Rear body of a 45 mm wide, 330 g contactor. It holds the magnet and hangs on the panel. Datum: middle of the mounting face, x across, y up, z outward.
- Rail: TH35, edges at y ±17.5, lips 1 or 1.5 thick. Or two M4 screws, 35 apart in x, 60 to 70 in y.
- Upper lip: a sprung latch, 18.1 wide and reaching up to z 4.9; its guided edges are 23.7 over and 3 thick, centred at z 2.9. Two pawls on it, at x ±4.4 to 6.9, reach z 5.9 and keep it from dropping out; they catch at y 25.3. It slides 3 up, to y 33. Spring force 15 to 35 N.
- Lower lip: held by this part; freed when the contactor moves down 1.8.
- Magnet core: 17 x 44, underside at z 6.9. Rubber pads at x ±8.5 to 13.5, 9 wide, stand on z 6.5.
- Coil: 37.2 x 30.2, z 12.3 to 28.4.
- Front housing (power housing): 45 x 70.5, meets at z 41, but beyond y ±29.7 at z 35.6; inward barbs at x ±20.6, y ±6.5 to 11, catch at z 46.5.
- Terminal shrouds: one at each end, keyed in by a dovetail tab from z 32 up, 14 wide at y ±35.25 and 15.4 wide at y ±34.05.
- Side blocks, fitted at need: they hook into four notches, from x ±19 outward, y ±22.3 to 26.5, up to z 35.6.
- Hot arc gas must escape backward. 300,000 a year.

The part joins a rail, a floating magnet and a snapped-on housing, so I mould it in one piece from flame-retardant PA6-GF30. The mould's core forms the magnet cup; side slides form the waist behind the front flange.

The rail recess is 5 mm deep and leaves a 1.5 mm wall. A fixed hook reaches 1.8 mm behind the lower lip. Its slot is 1.7 to 1.9 mm deep, enough for the 1.5 mm lip, and its slanted root presses a thinner lip onto the floor too. A ramp on the hook lets the lip ride in.

The latch runs in two rounded guides. Two slotted ears at opposite corners cover the screw range. Pockets 9.2 mm wide locate the rubber pads, and the core stays 0.4 mm off the floor.

Side tongues have windows in which the housing's barbs bite 0.5 mm. Vents beside the coil let the gas out. The thick back plate is cored from behind to keep its walls even.

CAD program (build123d, mm):

```python
"""Base."""

from build123d import *

WALL, SKIN, THIN, DRAFT = 1.5, 1.3, 1.2, 0.5
PLAY = 0.25
FIT = 0.1
SLACK = 0.2  # under a catch, so that it closes within the tolerances
RIDGE = 0.2  # what the draft adds where two slides meet
ROUND = 0.6
WIDTH, HEIGHT, OVER_EARS = 45, 70.5, 77
SIDE, END, INSIDE = WIDTH / 2, HEIGHT / 2, 21.25
RAIL_Z = 5
PLATE_Z = 6.5
FLANGE_Z = 32
STEP_Z = 35.6
SEAM_Z = 41
STEP_Y = 29.7
NOTCH_W = 5
PLATE_Y, PLATE_CROWN, NICK_Y, DECK_Z = 32.5, 36.5, -25.3, FLANGE_Z + WALL
FIXING_X, FIXING_Y, FIXING_D, FIXING_L, EAR_W = 17.5, 32.4, 4.7, 9.4, 9.3  # two M4 screws on 35 x 60 to 70
CUP_X, CUP_Y, CUP_CROWN, BAY_X, BAY_Y = 13, 29.5, 31.2, 20.5, 16
VENT_X, VENT_Z = 17, (17.5, 27.3)
KEYWAY_X, KEYWAY_Y = 19, (22.3, 26.5)  # notches for side blocks
TONGUE_X, TONGUE_Y, TONGUE_Z, SNAP_Y, SNAP_Z = (19.9, 21.1), 15, 48.5, (6.5, 11), (44.5, 46.5)
TAB_W = 14
CORING = [((-21, -13.6), (21.7, 31)), ((13.6, 21), (21.7, 26.2)), ((-21, -13.6), (-26.2, -19.2)), ((13.6, 21), (-31, -19.2)),
          ((-12.1, -WALL / 2), (-33.3, -19.2)), ((WALL / 2, 12.1), (-33.3, -19.2))]
RAIL_Y, LIP_Z, HOOK_Y, HOOK_T, RAMP_Y, RECESS_Y = 17.6, RAIL_Z - 1.7, 15.7, 0.8, 18.3, 20.2
WEDGE_Y = (17.1, 18)  # the root of the hook's slot slants, and presses a lip of either thickness onto the floor
LATCH_X = 9.3
LATCH_Z = 2.9
LATCH_TOP = 33
LATCH_TRAVEL = 3
GUIDE_X, GUIDE_H, GUIDE_R = (7.8, 12.2), 3.7, 1.7
LATCH_GUIDE = (GUIDE_X, (RAIL_Y, OVER_EARS / 2), (LATCH_Z - GUIDE_H / 2, LATCH_Z + GUIDE_H / 2))
PAWL_X = (4.4, 6.9)
PAWL_Y = (18.8, 25.3)
PAWL_Z = 5.9
STACK = 17
PAD_X = (STACK / 2, 13.5)
PAD_W = 9
BOBBIN_Z = (12.3, 28.4)
FLANGE_X = 18.6
FLANGE_Y = 15.1
FLANGE_R = 9.4
COIL_ROOM = (2 * (FLANGE_X + 0.3), 2 * (FLANGE_Y + 0.4), (PLATE_Z, DECK_Z))
FRONT = (0, 0, 1)
BACK = (0, 0, -1)
DOWN = (0, -1, 0)
RIGHT = (1, 0, 0)
LEFT = (-1, 0, 0)
SIDES, ENDS, CORNERS = [Plane.YZ], [Plane.XZ], [Plane.YZ, Plane.XZ]
CUT = Mode.SUBTRACT


def span(size, middle=0):
    return size if isinstance(size, tuple) else (middle - size / 2, middle + size / 2)


def feature(sketch, plane, depth, draft=0, mirrors=(), mode=Mode.ADD):
    """Extrudes a sketch from a plane, drafts its walls, and mirrors it."""
    solids = extrude(sketch, depth, dir=FRONT, mode=Mode.PRIVATE).solids()
    if draft:
        solids = [solid.draft(solid.faces().sort_by(Axis.Z)[1:-1], Plane.XY, draft) for solid in solids]
    solids = [plane * solid for solid in solids]
    for about in mirrors:
        solids += [solid.mirror(about) for solid in solids]
    add(solids, mode=mode)


def pad(x, y, z, way=None, mirrors=(), r=0, draft=DRAFT, mode=Mode.ADD):
    """A rectangular boss that narrows along `way`, or has no draft without one."""
    low, high = (Vector(corner) for corner in zip(span(x), span(y), span(z)))
    size, along = high - low, Vector(way or FRONT)
    depth = abs(size.dot(along))
    plane = Plane((low + high - along * depth) / 2, z_dir=along)
    with BuildSketch(mode=Mode.PRIVATE) as outline:
        Rectangle(abs(size.dot(plane.x_dir)), abs(size.dot(plane.y_dir)))
        if r:
            fillet(outline.vertices(), r)
    feature(outline.sketch, plane, depth, draft if way else 0, mirrors, mode)


def pocket(*sizes, **words):
    pad(*sizes, **words, mode=CUT)


def rib(axis, reach, points, mirrors=(), mode=Mode.ADD):
    """A section of (y, z), (x, z) or (x, y) points, run along the axis X, Y or Z."""
    start, stop = span(reach)
    plane = {"X": Plane.YZ.offset(start), "Y": Plane.XZ.offset(-stop), "Z": Plane.XY.offset(start)}[axis]
    with BuildSketch(mode=Mode.PRIVATE) as section:
        Polygon(*points, align=None)
    feature(section.sketch, plane, stop - start, 0, mirrors, mode)


def backward(z):
    """A sketch plane that extrudes toward the panel; its x runs to the left."""
    return Plane((0, 0, z), x_dir=LEFT, z_dir=BACK)


def barrel(x, y, crown):
    """A rectangle with bowed ends."""
    with BuildSketch(mode=Mode.PRIVATE) as outline:
        with BuildLine():
            for s in (1, -1):
                ThreePointArc((s * x, s * y), (0, s * crown), (-s * x, s * y))
                Line((-s * x, s * y), (-s * x, -s * y))
        make_face()
    return outline.sketch


def dovetail(z, play, mirrors=(), mode=Mode.ADD):
    """The slot that takes the dovetail tab of a terminal shroud."""
    x, inner = TAB_W / 2 + play, END - THIN - play
    rib("Z", z, [(-x - 0.7, inner), (x + 0.7, inner), (x, END), (-x, END)], mirrors, mode)


with BuildPart() as base:
    # back plate with two fixing ears, and the flange that carries the power housing
    with BuildSketch(mode=Mode.PRIVATE) as plate:
        add(barrel(SIDE, PLATE_Y, PLATE_CROWN))
        fillet(plate.vertices(), 2)
    feature(plate.sketch, backward(PLATE_Z + RIDGE), PLATE_Z + RIDGE, DRAFT)
    for s in (1, -1):
        pad(span(EAR_W, s * (SIDE - EAR_W / 2)), span(OVER_EARS / 2, s * OVER_EARS / 4), (0, PLATE_Z + RIDGE), BACK, r=3)
        pocket(span(FIXING_D, s * FIXING_X), span(FIXING_L, s * FIXING_Y), (0, PLATE_Z + RIDGE), FRONT, r=FIXING_D / 2 - FIT)
    pad(WIDTH, HEIGHT, (FLANGE_Z - RIDGE, SEAM_Z), FRONT, r=ROUND)
    pocket((0, SIDE), 2 * HEIGHT, (PLATE_Z, FLANGE_Z), LEFT, SIDES)
    pocket(WIDTH, (STEP_Y, END + 1), (STEP_Z, SEAM_Z), BACK, ENDS)
    pocket((INSIDE, SIDE + 1), (STEP_Y, END + 1), (STEP_Z, SEAM_Z), BACK, CORNERS)
    pocket((SIDE - 0.5, SIDE), HEIGHT, (SEAM_Z - 0.3, SEAM_Z), None, SIDES)
    # cross-shaped cup for core and coil
    feature(barrel(CUP_X, CUP_Y, CUP_CROWN), Plane.XY.offset(PLATE_Z), FLANGE_Z - PLATE_Z)
    with BuildPart() as bay:
        pad((0, BAY_X), 2 * (BAY_Y + FIT), (PLATE_Z - 1, FLANGE_Z + 1), RIGHT, SIDES)
        fillet([edge for edge in bay.edges().filter_by(Axis.Z) if abs(edge.center().X) > CUP_X], 1)
    pocket(2 * INSIDE, 2 * (END - 2.5), (DECK_Z, SEAM_Z), BACK, r=ROUND)
    feature(barrel(CUP_X - WALL, CUP_Y - WALL, CUP_CROWN - WALL), backward(DECK_Z), DECK_Z - PLATE_Z, DRAFT, mode=CUT)
    pocket(2 * (BAY_X - WALL), 2 * (BAY_Y - WALL), (PLATE_Z, DECK_Z), BACK)
    pocket(*COIL_ROOM, BACK, r=FLANGE_R)
    pocket((VENT_X, SIDE), (BAY_Y - WALL - PLAY, BAY_Y + 1), VENT_Z, LEFT, CORNERS)
    pad((KEYWAY_X - THIN, INSIDE + PLAY), (KEYWAY_Y[0] - THIN, KEYWAY_Y[1] + THIN), (DECK_Z, STEP_Z + THIN), FRONT, CORNERS)
    pocket((KEYWAY_X, SIDE), KEYWAY_Y, (FLANGE_Z - 1, STEP_Z), LEFT, CORNERS)
    # pockets for the core's rubber pads
    pad((PAD_X[0] + 0.5, PAD_X[1] + WALL), PAD_W + 2 * WALL, (PLATE_Z, BOBBIN_Z[0] - 2 * PLAY), FRONT, SIDES)
    pocket(2 * (PAD_X[1] + FIT), PAD_W + 2 * FIT, (PLATE_Z, BOBBIN_Z[0]), BACK)
    # tongues that snap into the power housing
    pad((TONGUE_X[0], INSIDE + PLAY), 2 * TONGUE_Y, (DECK_Z, SEAM_Z), FRONT, SIDES)
    pad((TONGUE_X[0] + FIT, TONGUE_X[1]), (NOTCH_W / 2, TONGUE_Y - FIT), (SEAM_Z, TONGUE_Z), FRONT, CORNERS)
    pocket(TONGUE_X, (SNAP_Y[0] - PLAY, SNAP_Y[1] + PLAY), (SNAP_Z[0] - PLAY, SNAP_Z[1]), None, CORNERS)
    # rail recess with the fixed hook and its ramp below
    pocket(WIDTH + 1, 2 * RAIL_Y + FIT, (0, RAIL_Z), FRONT)
    pocket(WIDTH + 1, (RAIL_Y - FIT, RECESS_Y), (0, RAIL_Z + RIDGE), FRONT)
    root, floor = WEDGE_Y
    pad(WIDTH - 2 * FIT, (-RAIL_Y - FIT, -HOOK_Y), (0, RAIL_Z - 0.4))
    rib("X", WIDTH + 1, [(-RAMP_Y, 0), (-HOOK_Y, 0), (-HOOK_Y, LIP_Z - HOOK_T)], mode=CUT)
    with BuildSketch(mode=Mode.PRIVATE) as slot:
        Polygon((-root - FIT, LIP_Z - RIDGE), (1 - HOOK_Y, LIP_Z - RIDGE), (1 - HOOK_Y, RAIL_Z), (-floor - PLAY, RAIL_Z), align=None)
    feature(slot.sketch.mirror(Plane.YZ), Plane((SIDE, 0, 0), x_dir=DOWN, z_dir=LEFT), SIDE, DRAFT, SIDES, CUT)
    # latch pocket, its two guides and the recesses for its pawls
    pocket(2 * LATCH_X, (RAIL_Y, LATCH_TOP + 0.03), (0, RAIL_Z + RIDGE), FRONT)
    pocket(*LATCH_GUIDE, DOWN, SIDES, r=GUIDE_R)
    recess = (PAWL_Y[1], PAWL_Y[1] + LATCH_TRAVEL + WALL)
    pad((PAWL_X[0] - WALL, PAWL_X[1] + WALL), (recess[0] - THIN, recess[1]), (PLATE_Z, PAWL_Z + SKIN), FRONT, SIDES)
    pocket((PAWL_X[0] - PLAY, PAWL_X[1] + PLAY), recess, (RAIL_Z, PAWL_Z + SLACK), None, SIDES)
    # coring of the back plate
    for x, y in CORING:
        pocket(x, y, (0, RAIL_Z - PLAY), FRONT, r=ROUND)
    pocket((BAY_X, SIDE), span(THIN, NICK_Y), (0, 1))
    dovetail((FLANGE_Z - 1, STEP_Z), FIT, ENDS, CUT)

result = base.part
```
